To free the truck from its cubicle, the operator takes a handle in each hand and draws the two together. Each handle moves a lock slide inside the racking beam.

Take the beam's front face as datum. The slide's front face lies 27 mm behind it; the slide is 6 mm thick and has two 6.6 mm holes, level with each other and 96 mm apart. The beam's face is 4 mm thick, with a level slot 14 mm high in line with those holes. From the point midway between the holes, the slot runs 80 mm toward the beam's centre and 55 mm outward. The stroke is 27 mm inward, and the handle itself must stop it on the slot's end.

Expect a pull of about 60 N along the beam, by a hand that may be gloved. Indoors, -25 to +40 °C. Two per truck makes 600 a year.

A bow of round rod needs no welding: S235, 10 mm thick, bent, tapped M6 at both ends and chromed for the hand. Screws through the slide hold it. The threads are 14 mm deep, so an M6 × 16 screw grips 10 mm without bottoming.

The legs stand 96 mm apart, as the slide's holes do, and run straight through the slot with 2 mm of play above and below. After 27 mm the inner leg meets the slot's end.

The grip's middle lies 48 mm in front of the beam, which leaves 43 mm behind it and 86 mm between the legs for gloved fingers. Beyond the beam the bow is cranked 25° upward. All bends have a 15 mm radius on the centre line.

The weakest section is the tapped end. With 60 N shared by two legs, 30 N × 75 mm / 85 mm³ gives 26 MPa, far below yield.

The model, in OpenSCAD:

```openscad
// Beam handle. Bent rod with tapped ends, which lie on y = 0; the grip is cranked upward.

$fn = 96;
eps = 0.01;

SIDES = [-1, 1];  // left, right
HANDLE_SPAN = 96;
HANDLE_D = 10;
HANDLE_LEG = 42;
HANDLE_REACH = 36;
HANDLE_CRANK = 25;
HANDLE_R = 15;
HANDLE_THREAD = 14;

half = HANDLE_SPAN / 2;
setback = HANDLE_R * tan(HANDLE_CRANK / 2);  // from the crank's corner to the ends of its bend

// Round bar along y, between two coordinates
module bar(d, start, end) {
    translate([0, end, 0])
        rotate([90, 0, 0])
            cylinder(d = d, h = end - start);
}

// Bend about z, from the x axis counterclockwise
module bend(angle) {
    rotate_extrude(angle = angle)
        translate([HANDLE_R, 0])
            circle(d = HANDLE_D);
}

module side() {
    // leg
    translate([half, 0, 0])
        bar(HANDLE_D, -HANDLE_LEG + setback - eps, 0);

    // upward crank
    translate([half, -HANDLE_LEG + setback, HANDLE_R])
        rotate([90, 0, 90])
            rotate(-90 - HANDLE_CRANK)
                bend(HANDLE_CRANK);

    // cranked arm and its corner to the grip
    translate([0, -HANDLE_LEG, 0])
        rotate([-HANDLE_CRANK, 0, 0]) {
            translate([half, 0, 0])
                bar(HANDLE_D, -HANDLE_REACH + HANDLE_R - eps, -setback + eps);
            translate([half - HANDLE_R, -HANDLE_REACH + HANDLE_R, 0])
                rotate(-90)
                    bend(90);
        }
}

module grip() {
    length = HANDLE_SPAN - 2 * HANDLE_R + 2 * eps;
    translate([0, -HANDLE_LEG, 0])
        rotate([-HANDLE_CRANK, 0, 0])
            translate([0, -HANDLE_REACH, 0])
                rotate([0, 90, 0])
                    cylinder(d = HANDLE_D, h = length, center = true);
}

difference() {
    union() {
        side();
        mirror([1, 0, 0]) side();
        grip();
    }
    for (s = SIDES)
        translate([s * half, 0, 0])
            bar(6, -HANDLE_THREAD, eps);
}
```
